- Runs a 3D printer's extruder along two rods; the whole head weighs 0.55 kg.
- Datum: nozzle tip; x right, y back, z up.
- Rods: 8 mm, along x at y = 33, z = 31 and 76; ball bushes 15 x 24 mm. The gantry's ends are 306 mm apart, and 250 mm of travel is wanted.
- Belt: GT2, 6 mm wide, at y = 33. Grip the upper run (pitch line z = 57.1, teeth down); the lower, z = 46.9, passes. Up to 80 N.
- Extruder: flat back at y = 21, M3 threads at x = ±12, z = 52. It must come off with the belt in place.
- Home switch: plunger along x at y = 30.5, z = 17.3, on the left; adjustable trip point.
- Leads: an 8 mm bundle with a 3 mm stiffening strand leaves backward. The heater's glass-fibre leads pass separately. The 260 °C heater block's top is at z = 18.
- 100 a year.

Travel limits the width to 56 mm. Two bushes side by side on the upper rod need 49.4 mm, so the carriage is 52 mm wide and travels 254 mm. One bush on the lower rod stops it from swinging; a second would only fight the first.

It is an ABS plate with half-round seats at the back. Cable ties hold the bushes in, through grooves in the plate. Printed with its front down, it has all seats and the belt's slot facing upward.

The belt is pressed into a toothed slot from behind. About 12 ridges hold each end, some 7 N apiece. The extruder's screws lie between the two runs, where a key reaches them, so the belt stays put.

Ordinary leads cross through slots in the side wings at z = 39 to 43, about 20 mm above the hot block. Only the glass-fibre ones use the low guide. An arm reaches back to y = 67, with a socket for the strand and a saddle for two ties. A bolt in the lower left corner trips the switch.

The part in CadQuery (millimetres):

```python
"""X carriage."""

import math
import cadquery as cq

PROFILE = 30
HALF = PROFILE / 2
M3_CLEAR = 3.4
M3_SINK = 6.2
INSERT_D = 4
INSERT_L = 4
ROD_D = 8
STRAND_D = 3
HEAD_WRAP = 8
BUSH_D = 15
BUSH_L = 24
BELT_PITCH, BELT_W, BELT_BACK, BELT_LAND, BELT_TOOTH = 2, 6, 0.38, 0.26, 0.7  # GT2; back and land from the pitch line
PULLEY_TEETH = 16
PULLEY_R = PULLEY_TEETH * BELT_PITCH / (2 * math.pi)
SWITCH_T = 6.4
SWITCH_OFF = -2.5
SWITCH_FREE = 8.9
SWITCH_PRESSED = 0.8
STRIKER = 5.5  # each switch is worked by the head of a bolt, which is set and locked by a nut
BED_Y = -18
GANTRY_Z = 231.5
X_RODS = (7, 52)
X_BELT_Z = 28
X_ROD_Y = 15
END_IN = 29
X_SWITCH = (END_IN + SWITCH_PRESSED - SWITCH_FREE, X_ROD_Y, -3.5)
HEAD_AT = cq.Vector(19.5, BED_Y, 207.5)
HEAD_ROD_Y = X_ROD_Y - HEAD_AT.y
HEAD_RODS = [GANTRY_Z + z - HEAD_AT.z for z in X_RODS]
HEAD_BELT_Z = GANTRY_Z + X_BELT_Z - HEAD_AT.z
X_STRIKER_Y, X_STRIKER_Z = HEAD_ROD_Y + SWITCH_OFF, GANTRY_Z + X_SWITCH[2] - SWITCH_T / 2 - HEAD_AT.z
HEAD_HALF = 26
HEAD_LOW = 11
CARRIAGE_TOP = 88.5
BODY_BACK = 21
BUSH_GAP = 1.4
X_BUSHES = [*[(a * (BUSH_L + BUSH_GAP) / 2, HEAD_RODS[1]) for a in (-1, 1)], (0, HEAD_RODS[0])]
X_TIES = [(x + a * 8, z) for x, z in X_BUSHES for a in (-1, 1)]
TIE_W = 2.5
TIE_GROOVE = 1.6
HEAD_SCREWS, HEAD_SCREW_GRIP = [(-12, HEAD_BELT_Z), (12, HEAD_BELT_Z)], 5.6
GUIDE_HALF, GUIDE_L, GUIDE_TOP, GUIDE_SADDLE, GUIDE_Z, GUIDE_D = 8, 11, 21, 5, 15.5, 4  # guides the hot end's glass-fibre leads only
CHANNEL_TOP = 52
WING_LOW, LEAD_SLOT_X, LEAD_SLOT_Z = 36.5, 17.5, (38.8, 43.4)  # the plastic leads pass through the carriage's wings
LOOM_Z, LOOM_ARM = 42.3, [(-5.5, 39.2), (5.5, 39.2), (5.5, 49.5), (3, 52.5), (-3, 52.5), (-5.5, 49.5)]  # the bundle's axis; the arm that carries it
STRAND_Y = (34, 46)
LOOM_END = 67
LOOM_SADDLE = 45
RIGHT, BACK, FRONT = (1, 0, 0), (0, 1, 0), (0, -1, 0)


def block(x, y, z):
    """A box between two values on each axis."""
    middle = tuple(sum(span) / 2 for span in (x, y, z))
    return cq.Workplane("XY", origin=middle).box(*[abs(b - a) for a, b in (x, y, z)])


def hole(d, at, way, depth):
    """A hole from its mouth inward."""
    return cq.Workplane(cq.Plane(origin=at, normal=way)).circle(d / 2).extrude(depth)


def lead_in(d, at, way, lead):
    """The lead-in chamfer at a hole's mouth."""
    return cq.Workplane(obj=cq.Solid.makeCone(d / 2 + lead, d / 2, lead, cq.Vector(*at), cq.Vector(*way)))


def sunk_hole(d, head, sunk, at, way, depth):
    return hole(d, at, way, depth).union(hole(head, at, way, sunk))


def insert_hole(at, way, depth=INSERT_L + 2):
    return hole(INSERT_D, at, way, depth)


def prism_x(outline, span):
    """An outline in y and z, extruded along x between two values."""
    return cq.Workplane("YZ", origin=(span[0], 0, 0)).polyline(outline).close().extrude(span[1] - span[0])


def prism_y(outline, span):
    """An outline in x and z, extruded along y between two values."""
    return cq.Workplane("XZ", origin=(0, span[0], 0)).polyline(outline).close().extrude(span[0] - span[1])


def about(half, middle=0):
    return middle - half, middle + half


def belt_clamp(along, across, pitch_z, phase=0):
    """A slot that takes the belt's upper run, with a ridge between each two teeth."""
    land, tip = pitch_z - BELT_LAND - 0.05, pitch_z - BELT_LAND - BELT_TOOTH - 0.1
    ridges = [s for k in range(-20, 21) if along[0] + 1 < (s := phase % BELT_PITCH + k * BELT_PITCH) < along[1] - 1]
    floor = [p for s in ridges for p in ((s - 0.6, tip), (s - 0.35, land), (s + 0.35, land), (s + 0.6, tip))]
    return prism_y([(along[0], tip), *floor, (along[1], tip), (along[1], pitch_z + BELT_BACK), (along[0], pitch_z + BELT_BACK)], across)


h, y, rear = HEAD_HALF, HEAD_ROD_Y, HEAD_ROD_Y + BELT_W / 2 + 1
low, high = LEAD_SLOT_Z
carriage = (
    prism_y([(-h, CARRIAGE_TOP - 2), (2 - h, CARRIAGE_TOP), (h - 2, CARRIAGE_TOP), (h, CARRIAGE_TOP - 2), (h, WING_LOW), (HALF, WING_LOW), (HALF, 17), (9, HEAD_LOW),
             (-9, HEAD_LOW), (-12, 14), (-h, 14), (-h, 25), (-HALF, 25), (-HALF, WING_LOW), (-h, WING_LOW)], (BODY_BACK, y))
    .union(block(about(h), (y, rear), about(9.5, HEAD_BELT_Z + 1)))
    .union(block(about(2), (rear, rear + 1.2), (HEAD_BELT_Z, HEAD_BELT_Z + 10.5)))  # rib
    .union(prism_y(LOOM_ARM, (y, LOOM_END)))
    .cut(block(about(h), (STRAND_Y[1], LOOM_END), (WING_LOW, LOOM_SADDLE)))  # two ties draw the bundle up into this saddle
    .cut(hole(HEAD_WRAP, (0, STRAND_Y[1], LOOM_Z), BACK, LOOM_END - STRAND_Y[1]))
    .cut(hole(STRAND_D + 0.1, (0, STRAND_Y[1], LOOM_Z), FRONT, STRAND_Y[1] - STRAND_Y[0]))
    .cut(lead_in(STRAND_D + 0.1, (0, STRAND_Y[1], LOOM_Z), FRONT, 0.3))
)
for a in (-1, 1):  # the leads are laid in from the side, under the belt and over the rod
    carriage = (
        carriage
        .union(block((a * (BUSH_L / 2 + 1), a * h), (y, rear), (WING_LOW, HEAD_BELT_Z)))
        .cut(prism_x([(BODY_BACK, low), (rear, low), (rear, high), (BODY_BACK + 6.5, high), (BODY_BACK, CHANNEL_TOP)], (a * LEAD_SLOT_X, a * h)))
    )
carriage = (
    carriage
    .cut(belt_clamp(about(h), (y - BELT_W / 2 - 0.2, rear + 1.2), HEAD_BELT_Z + PULLEY_R, phase=-HEAD_AT.x))
    .cut(block(about(h), (y - BELT_W / 2 - 1, rear), about(1.8, HEAD_BELT_Z - PULLEY_R + 0.3)))  # the lower run passes
    .union(block((STRIKER - h, -HALF / 2), (BODY_BACK, rear), about(4, X_STRIKER_Z)))
    .cut(block((-h, STRIKER - h), (BODY_BACK, rear), about(4, X_STRIKER_Z)))
    .cut(insert_hole((STRIKER - h, X_STRIKER_Y, X_STRIKER_Z), RIGHT, 7))
    .union(block(about(GUIDE_HALF), (y, y + GUIDE_L), (HEAD_LOW, GUIDE_TOP)))
    .cut(block(about(GUIDE_HALF), (y + GUIDE_L - GUIDE_SADDLE, y + GUIDE_L), (HEAD_LOW, GUIDE_Z)))  # a tie draws the leads up into this saddle
    .cut(hole(GUIDE_D, (0, BODY_BACK, GUIDE_Z), BACK, 2 * y))
    .cut(lead_in(GUIDE_D, (0, BODY_BACK, GUIDE_Z), BACK, 2))
    .cut(block(about(GUIDE_D / 2), (BODY_BACK, 2 * y), (HEAD_LOW, GUIDE_Z)))
)
for z in HEAD_RODS:
    carriage = carriage.cut(hole(ROD_D + 2, (-h, y, z), RIGHT, 2 * h))
for x, z in X_BUSHES:
    carriage = carriage.cut(hole(BUSH_D + 0.1, (x - BUSH_L / 2 - 0.1, y, z), RIGHT, BUSH_L + 0.2))  # the steps of its layers take up the play
for x, z in X_TIES:
    carriage = (
        carriage
        .cut(block(about(TIE_W / 2 + 0.5, x), (BODY_BACK, BODY_BACK + TIE_GROOVE), about(BUSH_D / 2 + 2, z)))
        .cut(block(about(TIE_W / 2 + 0.5, x), (y - 4.6, y), about(BUSH_D / 2, z)))
    )
    for a in (-1, 1):
        carriage = carriage.cut(block(about(TIE_W / 2 + 0.5, x), (BODY_BACK, y), (z + a * BUSH_D / 2, z + a * (BUSH_D / 2 + 2))))
for x, z in HEAD_SCREWS:
    carriage = (
        carriage
        .cut(sunk_hole(M3_CLEAR, M3_SINK, rear - BODY_BACK - HEAD_SCREW_GRIP, (x, rear, z), FRONT, rear - BODY_BACK))
        .cut(block(about(2.5, x), (y - BELT_W / 2 - 1, rear), (z - PULLEY_R, z)))  # no feather edges toward the lower run
    )

result = carriage
```
